A titanium clamp grips the anodised 34 mm tube of an artificial leg. Its hard mouth would scratch the tube as it is pushed on and turned, so the mouth needs a guard.

- Depths count from the clamp's end face, which is 41 mm across.
- The clamp's bore is 34.1 mm. Its mouth is recessed to 36 mm, 3 mm deep. From 1.3 mm depth to the recess's floor it is undercut to 36.9 mm.
- The guard is fitted before the tube goes in, by hand, and must not fall off afterwards.
- It must not grip the tube, or stand out beyond the clamp's rim.
- It is used in fresh, pool and sea water, with no load but handling.
- We need 300 a year.

Acetal is softer than the anodised tube, takes up little water and springs back after a snap fit. At 300 a year the ring is turned from thick tube in one chucking, with no mould to pay for.

A flange 38 mm across and 2 mm thick covers the mouth's edge and stays inside the clamp's 41 mm rim. Behind it a sleeve of 35.9 mm enters the recess. The sleeve ends in a barb of 36.7 mm with a tapered nose, which is squeezed through the 36 mm mouth and opens out in the undercut. The barb's square back stands 1.4 mm behind the flange, so it clears the undercut's edge by 0.1 mm, and the sleeve ends 0.2 mm short of the recess's floor.

The bore is 34.1 mm, like the clamp's. To come out, the barb would have to shrink by 0.7 mm across, and the tube inside leaves only 0.1 mm. The tube therefore locks the ring in.

CAD program (FreeCAD, mm):

```python
"""Clamp ring. Keeps the clamp's mouth from marking the tube.

z counts from the flange's outer face into the clamp, whose end face lies at z = 2.
"""

import FreeCAD as App
import Part
from FreeCAD import Vector

CLAMP_BORE = 34.1
RING_D, RING_T, RING_SLEEVE_D, RING_SLEEVE_L = 38, 2, 36, 3
RING_BARB, RING_BARB_AT, RING_PLAY = 0.35, 1.3, 0.1  # the ring snaps into the clamp's mouth


def half_section(points):
    """Half the section of a turned piece through points (radius, z)."""
    return Part.Face(Part.makePolygon([Vector(x, 0, z) for x, z in points + points[:1]]))


def clamp_ring_outside():
    r, barb = (RING_SLEEVE_D - RING_PLAY) / 2, RING_SLEEVE_D / 2 + RING_BARB
    top, catch = RING_T + RING_SLEEVE_L - 2 * RING_PLAY, RING_T + RING_BARB_AT + RING_PLAY
    return [(r - RING_PLAY, top), (barb, top - 1), (barb, catch), (r, catch), (r, RING_T), (RING_D / 2, RING_T), (RING_D / 2, 0)]


side, bore = clamp_ring_outside(), CLAMP_BORE / 2
collar = half_section([(bore, side[0][1]), *side, (bore, 0)]).revolve(Vector(0, 0, 0), Vector(0, 0, 1), 360)

result = collar
Part.show(result)
```
